To find a robot axis's zero, a fitter screws a probe onto a small M8 gauge, 8 mm long, whose sprung pin then drops into a notch on the next link. This piece holds the gauge over the notch. It mounts on a flat face that lies 1.5 mm above the notched surface, with two M5 threads 76 and 87 mm from the gauge's axis, all in one line. In one of its two places it lies in a slot 16 mm wide, under a strap held by the same screws. The probe pushes with about 10 N. The gauge must be set to the notch once, at first assembly, and then stay put through washing and vibration. 1,000 are made yearly.

The gauge has to stand out 76 mm from the nearest screw, over a surface that moves 1.5 mm below. A flat bar does this, so I laser-cut it from S235, 101 mm long and 14 mm wide, which leaves 1 mm on each side in the slot.

The thickness is 8 mm, the full length of the gauge's thread, so nothing hangs into the gap. At 10 N the end bends about 0.01 mm, and in the pin's own direction, which doesn't shift the zero.

The M5 screws pass through 5.5 mm holes only 11 mm apart. That lets the gauge end swing a few millimetres to meet the notch at first assembly. In the slot it swings only about 1 mm either way before the bar meets the sides. The drawback is that a loosened holder loses the setting, and the axis must be zeroed again. Rounded ends and powder coat suit the wet place.

The part in CadQuery (millimetres):

```python
"""Gauge holder."""

import cadquery as cq

clear = {3: 3.4, 4: 4.5, 5: 5.5, 6: 6.6, 8: 9, 10: 11, 12: 13.5, 16: 17.5, 20: 22, 24: 26}
holder_reach, holder_pitch, holder_t = 87, 11, 8

gauge_screws = [(-holder_reach, 0), (holder_pitch - holder_reach, 0)]

result = (
    cq.Workplane("XY")
    .pushPoints([(-holder_reach / 2, 0)])
    .slot2D(holder_reach + 2 * 7, 2 * 7)
    .extrude(holder_t)
    .faces(">Z")
    .workplane(origin=(0, 0, holder_t))
    .pushPoints(gauge_screws)
    .hole(clear[5])
    # Through threads.
    .pushPoints([(0, 0)])
    .hole(8)
)
```
